Please design the plate that a carrier robot's mast is bolted down to. Datum: middle of the plate's top face, x across, y fore and aft.

- Two 25 mm square steel frame tubes run along y, with inner faces at x = ±67.5. They end at y = -45, and their tops are level with the datum.
- On top lie a 4 mm deck and the mast's 4 mm flange. Six M6 x 16 screws come down through both, at x = -50, 0 and 50, y = ±37. Nobody can hold a nut underneath.
- Five leads rise through a 44 mm hole in the deck, at the datum.

People lean on the screen: 100 N along y, 758 mm above the plate. Dry indoor use; 600 a year.

The push makes 76 N m at the plate. Over rows 74 mm apart that is 1,020 N, or 340 N on each screw.

With no access for nuts, the plate itself carries the threads. The screws have 8 mm left below flange and deck, so 6 mm of steel gives M6 a full diameter of thread and is passed right through. I laser cut it from S235, which welds to the tubes, then drill and tap it.

It is 135 mm wide, to fill the gap between the tubes, and 90 mm long, flush with their ends. The 44 mm hole matches the deck's, so no edge stands in the leads' way.

The weakest place is beside the middle screw, where 17 mm of width is left between cable hole and edge. Taken as hinged at the tubes, the strip sees 17.5 N m, or 172 MPa, against 235. The welds along both sides bring that down.

The part in build123d (millimetres):

```python
"""Mast seat. z = 0 is its underside; the brief's datum, on the top face, lies at z = 6."""

from build123d import *

TUBE = 25
ARM_X = 80
SEAT_T = 6
SEAT_L = 90
SEAT_W = 2 * ARM_X - TUBE
FLANGE_PITCH = 50
FLANGE_ROWS = 74
DECK_HOLE_D = 44
FLANGE_SCREWS = [(i * FLANGE_PITCH, j * FLANGE_ROWS / 2) for j in (-1, 1) for i in (-1, 0, 1)]

with BuildPart() as seat:
    with BuildSketch():
        RectangleRounded(SEAT_W, SEAT_L, 3)
        Circle(DECK_HOLE_D / 2, mode=Mode.SUBTRACT)
        with Locations(*FLANGE_SCREWS):
            Circle(6 / 2, mode=Mode.SUBTRACT)  # M6
    extrude(amount=SEAT_T)

result = seat.part
```
